A balancer's rod pulls on a robot's lower arm with up to 42 kN through this end piece, which swings on a cross pin as the arm turns through 185°. The rod ends in 52 mm of M36 × 3 thread, and its shoulder lies 84 mm from the pin's axis; the pin runs in a bush of Ø50 outside. The piece moves between two cast lugs 64 mm apart, with free space to a radius of 91 mm round the pin, and the rod alone guides it sideways. The shop air is oily, and 400 are needed a year.

A pull that rises and falls with every move wants a tough material, so the eye is ductile iron. It is sand cast from a split pattern with 1.5° of draft, which gives the rounded outline with little to machine.

The head is 96 mm across. Beside the Ø50 bore that leaves 2 × 23 × 53 mm² of iron, or about 17 MPa at 42 kN. The neck narrows to 60 mm round the thread.

Both sides are faced to a width of 53 mm, so 5.5 mm stay free to each rough lug, and the rod can guide the eye without rubbing. The neck is faced square at 84 mm for the rod's shoulder to tighten against. The thread runs on into the bore, which spares a blind tap; the rod itself ends 7 mm short of the bush. An M8 set screw from the side locks it.

The part in build123d (millimetres):

```python
"""Rod eye."""

import math
from dataclasses import dataclass
from functools import cache
from build123d import *

STOCK, DRAFT = 3, 1.5  # machining allowance on castings, and the taper of those that are drawn from a pattern
LEAD_IN = 0.8


def facing(normal, across):
    """Gives the work plane through a point that looks along the normal."""
    return lambda x=0, y=0, z=0: Plane((x, y, z), across, normal)


RIGHT = facing((-1, 0, 0), (0, -1, 0))
UP, DOWN = facing((0, 0, 1), (1, 0, 0)), facing((0, 0, -1), (1, 0, 0))


def both(size):
    return -size, size


def oblong(x0, x1, y0, y1, radius):
    return (x0, y0, radius), (x1, y0, radius), (x1, y1, radius), (x0, y1, radius)


@dataclass(frozen=True)
class Seat:
    """A round machined face, or a bore if it has a depth. boss: what is left standing in its middle."""
    face: Plane
    d: float
    depth: float = 0
    fit: bool = False
    boss: float = 0
    above: float = STOCK + 1
    spots: tuple = ((0, 0),)


@dataclass(frozen=True)
class Flat:
    """An oblong machined face."""
    face: Plane
    length: float
    width: float
    above: float = STOCK + 1
    corner: float = 10


@dataclass(frozen=True)
class Holes:
    """A pattern of holes that are drilled, tapped, reamed or sunk flat."""
    face: Plane
    spots: tuple
    d: float
    depth: float
    kind: str = "drill"
    through: bool = True
    pitch: float = 0


def tapped(face, spots, screw, depth, through=False, pitch=0):
    return Holes(face, spots, screw, depth, "tap", through, pitch)


ROD_THREAD = 36
ROD_PITCH = 3
BUSH_D = 50
EYE_R = 48
EYE_W = 53
EYE_NECK = 84
EYE_LOCK = tapped(UP(-64, 0, EYE_W / 2), ((0, 0),), 8, (EYE_W - ROD_THREAD) / 2 + 1, True)
EYE_CUTS = (
    *(Flat(face, 220, 130) for face in (UP(z=EYE_W / 2), DOWN(z=-EYE_W / 2))),
    Seat(UP(z=EYE_W / 2), BUSH_D, EYE_W + 0.5, fit=True),
    Flat(RIGHT(-EYE_NECK), 100, 100),
    tapped(RIGHT(-EYE_NECK), ((0, 0),), ROD_THREAD, EYE_NECK - 12, True, ROD_PITCH),
    EYE_LOCK,
)


def outline(points):
    """A face from corners (x, y) or (x, y, radius)."""
    corners, ends = [Vector(*p[:2]) for p in points], []
    for k, (point, corner) in enumerate(zip(points, corners)):
        if len(point) < 3:
            ends.append((corner,))
            continue
        a, b = (corners[k - 1] - corner).normalized(), (corners[(k + 1) % len(corners)] - corner).normalized()
        half, radius = math.acos(a.dot(b)) / 2, point[2]
        ends.append((corner + a * (radius / math.tan(half)), corner + (a + b).normalized() * (radius / math.sin(half) - radius), corner + b * (radius / math.tan(half))))
    edges = []
    for here, ahead in zip(ends, ends[1:] + ends[:1]):
        if len(here) == 3:
            edges.append(Edge.make_three_point_arc(*here))
        if (here[-1] - ahead[0]).length > 1e-6:
            edges.append(Edge.make_line(here[-1], ahead[0]))
    face = Face(Wire(edges))
    return face if face.normal_at().Z > 0 else -face


def spin(plane, profile, mode=Mode.ADD):
    """Revolves corners (radius, height) about the plane's normal."""
    with BuildSketch(Plane(plane.origin, plane.x_dir, -plane.y_dir)) as section:
        add(outline(profile))
    return revolve(section.sketch, Axis(plane.origin, plane.z_dir), mode=mode)


def pad(plane, points, start, end, edge=0, mode=Mode.ADD):
    """Extrudes an outline between two heights over the plane, with its edges rounded."""
    with BuildPart() as slab:
        with BuildSketch(plane.offset(start)):
            add(outline(points))
        extrude(amount=end - start, dir=plane.z_dir)
        if edge:
            fillet(slab.faces().filter_by(plane).edges(), edge)
    return add(slab.part, mode=mode)


def rounds(plane, d, start, end, spots=((0, 0),), bore=0, mode=Mode.ADD):
    """Extrudes circles or rings between two heights over the plane."""
    with BuildSketch(plane.offset(start)) as circles:
        with Locations(*spots):
            Circle(d / 2)
            if bore:
                Circle(bore / 2, mode=Mode.SUBTRACT)
    return extrude(circles.sketch, end - start, dir=plane.z_dir, mode=mode)


def cutters(cut):
    """What a face, a bore with its lead-in, or a pattern of holes takes away."""
    if isinstance(cut, Flat):
        return [pad(cut.face, oblong(*both(cut.length / 2), *both(cut.width / 2), cut.corner), 0, cut.above, mode=Mode.PRIVATE)]
    if isinstance(cut, Holes) and cut.kind == "drill" and not cut.through:
        drill = (0, -cut.depth - 0.3 * cut.d), (cut.d / 2, -cut.depth), (cut.d / 2, 1), (0, 1)
        return [spin(cut.face.shift_origin(cut.face.from_local_coords(spot)), drill, Mode.PRIVATE) for spot in cut.spots]
    if isinstance(cut, Holes):
        return [rounds(cut.face, cut.d, -cut.depth, 1, cut.spots, mode=Mode.PRIVATE)]
    if not cut.fit:
        return [rounds(cut.face, cut.d, -cut.depth, cut.above, cut.spots, cut.boss, Mode.PRIVATE)]
    r, boss, top = cut.d / 2, cut.boss / 2, cut.above
    bore = (0, -cut.depth), (r, -cut.depth), (r, -LEAD_IN), (r + LEAD_IN, 0), (0, 0)
    spigot = (boss, 0), (r, 0), (r, top), (boss - LEAD_IN, top), (boss, top - LEAD_IN)
    return [spin(cut.face.shift_origin(cut.face.from_local_coords(spot)), spigot if boss else bore, Mode.PRIVATE) for spot in cut.spots]


def machine(*cuts):
    if cuts:
        add([cutter for cut in cuts for cutter in cutters(cut)], mode=Mode.SUBTRACT)


@cache
def eye_casting():
    """Its bore lies along z and its thread toward -x."""
    neck = EYE_NECK + STOCK
    with BuildPart() as eye:
        with BuildSketch():
            add(outline(((-neck, -30, 6), (-30, -EYE_R, 30), (EYE_R, -EYE_R, EYE_R - 4), (EYE_R, EYE_R, EYE_R - 4), (-30, EYE_R, 30), (-neck, 30, 6))))
        extrude(amount=EYE_W / 2 + STOCK, both=True, taper=DRAFT)
        rounds(UP(), BUSH_D - 2 * STOCK, -EYE_W, EYE_W, mode=Mode.SUBTRACT)
    return eye.part


casting = eye_casting()
cuts = EYE_CUTS

with BuildPart() as piece:
    add(casting)
    machine(*cuts)

result = piece.part
```
